Design the cage that guides a Ø20 shaft where it enters a vacuum chamber. The shaft slides 300 mm and turns without end; the cage turns with it. Distances run back from the port's sealing face.

- Three grooved rollers, 3 × 8 × 3, centred at 5.4 mm on 14 mm radius, 120° apart. Two have Ø3 pins, one an eccentric axle (Ø4 head, M2 tail and nut). Axles suit 10 mm lugs.
- Three wheels, 3 × 8 × 3, midway between them, centred at 6.5 mm on 15.99 mm radius, on eccentric axles parallel to the shaft. They run in a Ø40 race.
- Each has a 0.5 mm shim per side.
- A 25 × 37 × 7 ball bearing, from 18 to 25 mm.
- A stop buffer, bore Ø20.3, striking at 30 mm with 465 N toward the chamber.

Rollers carry 25 N. Gas must pass, and so must prongs that push in a snap ring for a Ø37 bore ahead of the bearing. Dry, 230 °C bake; 60 yearly.

The cage has to hold six small wheels round a shaft and still let gas and tools past. It is turned from hollow 316L bar, then its front is milled down to a 2.9 mm web, leaving three lugs.

Each lug is 10 mm wide with a 4.2 mm slot: 3 mm of roller, two 0.5 mm shims and 0.2 mm of play. The other three wheels stand on the web between the lugs. Six 5 mm notches in its rim pass the gas and the prongs.

The Ø24.99 journal lets the dry bearing go on by hand. Its Ø27 shoulder touches only the inner ring and leaves room for the M2 nuts behind the web. The stop blow goes from the tail through a circlip into the bearing. The circlip's groove, Ø23.9, offers 42 mm², so it sees 465 / 42 = 11 MPa.

The Ø22 bore clears the shaft by 1 mm all round, so only the rollers touch it.

CAD program (build123d, mm):

```python
"""Guide cage. Its tail is at z = 0, 30 mm behind the port's sealing face; z runs toward the chamber."""

from build123d import *

EDGE = 0.3
LEAD_IN = 0.5
LOOSE_PLAY = 0.1
SLIDE_FIT = 0.01  # dry bearings go on by hand: journals lie so much under their size (g5), and seats over it (G6)
WHEEL_BORE, WHEEL_D, WHEEL_W, WHEEL_RING_D = WHEEL = 3, 8, 3, 4.8  # MR83ZZ
GUIDE_BORE, GUIDE_D, GUIDE_W, GUIDE_RING_D = GUIDE_BEARING = 25, 37, 7, 28.5  # 6805, open
GUIDE_JOURNAL_D = GUIDE_BORE - SLIDE_FIT
SHIM_T = 0.5
NUT_M = 2
CAGE_CLIP_GROOVE_D, CAGE_CLIP_T, CAGE_CLIP_BACK, CAGE_CLIP_LUG, CAGE_CLIP_EYE = CAGE_CLIP = 23.9, 1.2, 3, 4.4, 2  # DIN 471, shaft 25
CAGE_CLIP_GROOVE_W = CAGE_CLIP_T + LOOSE_PLAY
RACE_D = 40
OUTER_D = 20
LUG_W, WHEEL_SLOT_W = 10, WHEEL_W + 2 * (SHIM_T + LOOSE_PLAY)
CHEEK_T = (LUG_W - WHEEL_SLOT_W) / 2
PIN_D = WHEEL_BORE
AXLE_HEAD_D = 4
THIRDS = (0, 120, 240)
SET_ROLLER_ANGLES, FIXED_ROLLER_ANGLES = THIRDS[:1], THIRDS[1:]
WHEEL_ANGLES = (60, 180, 300)
RACE_PLAY = 0.02  # on the diameter
WHEEL_R, ROLLER_R = (RACE_D - RACE_PLAY - WHEEL_D) / 2, (OUTER_D + WHEEL_D) / 2
CAGE_D = 38.4
CAGE_BORE = 22
CAGE_L, CAGE_SHOULDER_Z, CAGE_WEB_Z, ROLLER_Z = 28, 12, 18.5, 24.6  # from the cage's tail
CAGE_FACE_Z = CAGE_WEB_Z + CHEEK_T
CAGE_CLIP_Z = CAGE_SHOULDER_Z - GUIDE_W
CAGE_NECK_D, ROLLER_SLOT_DEPTH = 27, 8.2
NOTCH_W, NOTCH_R, NOTCH_ANGLES = 5, 16.3, (30, 90, 150, 210, 270, 330)  # pass the gas, and the tools for the front snap ring
UP = (Align.CENTER, Align.CENTER, Align.MIN)
DOWN = (Align.CENTER, Align.CENTER, Align.MAX)
FLIP = Rot(180, 0, 0)


def axial(r, z, angles, back=False):
    """Places on a circle, their z along the axis (or against it)."""
    return [Rot(0, 0, a) * Pos(r, 0, z) * (FLIP if back else Location()) for a in angles]


def tangential(r, z, angles):
    """Places on a circle, their z along its tangent."""
    return [Rot(0, 0, a) * Pos(r, 0, z) * Rot(-90, 0, 0) for a in angles]


def half_section(*corners):
    """Half the section of a turned piece, from (diameter, z) corners."""
    with BuildSketch(Plane.XZ) as section:
        with BuildLine():
            Polyline([(d / 2, z) for d, z in corners], close=True)
        make_face()
    return section.sketch


def rims(piece, *circles):
    """The round edges of a piece at the given (diameter, z)."""
    return [e for e in piece.edges().filter_by(GeomType.CIRCLE)
            if any(abs(2 * e.radius - d) < 1e-4 and (e.arc_center - Vector(0, 0, z)).length < 1e-4 for d, z in circles)]


def eccentric_hole():
    """The room of an eccentric axle in a lug: its head in one cheek, its tail in the other."""
    with BuildPart() as hole:
        Cylinder(AXLE_HEAD_D / 2, LUG_W / 2 + LEAD_IN, align=UP)
        Cylinder(NUT_M / 2, LUG_W / 2 + LEAD_IN, align=DOWN)
    return hole.part


stepped_hole = eccentric_hole()
with BuildPart() as cage:
    revolve(half_section((CAGE_BORE, 0), (GUIDE_JOURNAL_D, 0), (GUIDE_JOURNAL_D, CAGE_SHOULDER_Z), (CAGE_NECK_D, CAGE_SHOULDER_Z),
                         (CAGE_NECK_D, CAGE_WEB_Z), (CAGE_D, CAGE_WEB_Z), (CAGE_D, CAGE_L), (CAGE_BORE, CAGE_L)), Axis.Z)
    chamfer(rims(cage, (GUIDE_JOURNAL_D, 0), (CAGE_D, CAGE_WEB_Z), (CAGE_D, CAGE_L)), EDGE)
    with BuildSketch(Plane.XY.offset(CAGE_CLIP_Z)):
        Circle(GUIDE_BORE)
        Circle(CAGE_CLIP_GROOVE_D / 2, mode=Mode.SUBTRACT)
    extrude(amount=-CAGE_CLIP_GROOVE_W, mode=Mode.SUBTRACT)
    with BuildSketch(Plane.XY.offset(CAGE_FACE_Z)):  # the front is milled down to the web, which leaves the roller lugs
        Circle(CAGE_D)
        with PolarLocations(ROLLER_R, len(THIRDS)):
            Rectangle(CAGE_D - CAGE_BORE, LUG_W, mode=Mode.SUBTRACT)
    extrude(amount=CAGE_L, mode=Mode.SUBTRACT)
    with BuildSketch():
        with Locations(axial(NOTCH_R + NOTCH_W / 2, 0, NOTCH_ANGLES)):
            SlotCenterToCenter(NOTCH_W, NOTCH_W)
    extrude(amount=CAGE_L, mode=Mode.SUBTRACT)
    with Locations(axial(ROLLER_R, CAGE_L - ROLLER_SLOT_DEPTH, THIRDS)):
        Box(CAGE_D - CAGE_BORE, WHEEL_SLOT_W, CAGE_L, align=UP, mode=Mode.SUBTRACT)
    with Locations(tangential(ROLLER_R, ROLLER_Z, FIXED_ROLLER_ANGLES)):
        Cylinder(PIN_D / 2, 2 * LUG_W, mode=Mode.SUBTRACT)
    with Locations(tangential(ROLLER_R, ROLLER_Z, SET_ROLLER_ANGLES)):
        add(stepped_hole, mode=Mode.SUBTRACT)
    with Locations(axial(WHEEL_R, CAGE_FACE_Z, WHEEL_ANGLES)):
        Hole(NUT_M / 2)

result = cage.part
```
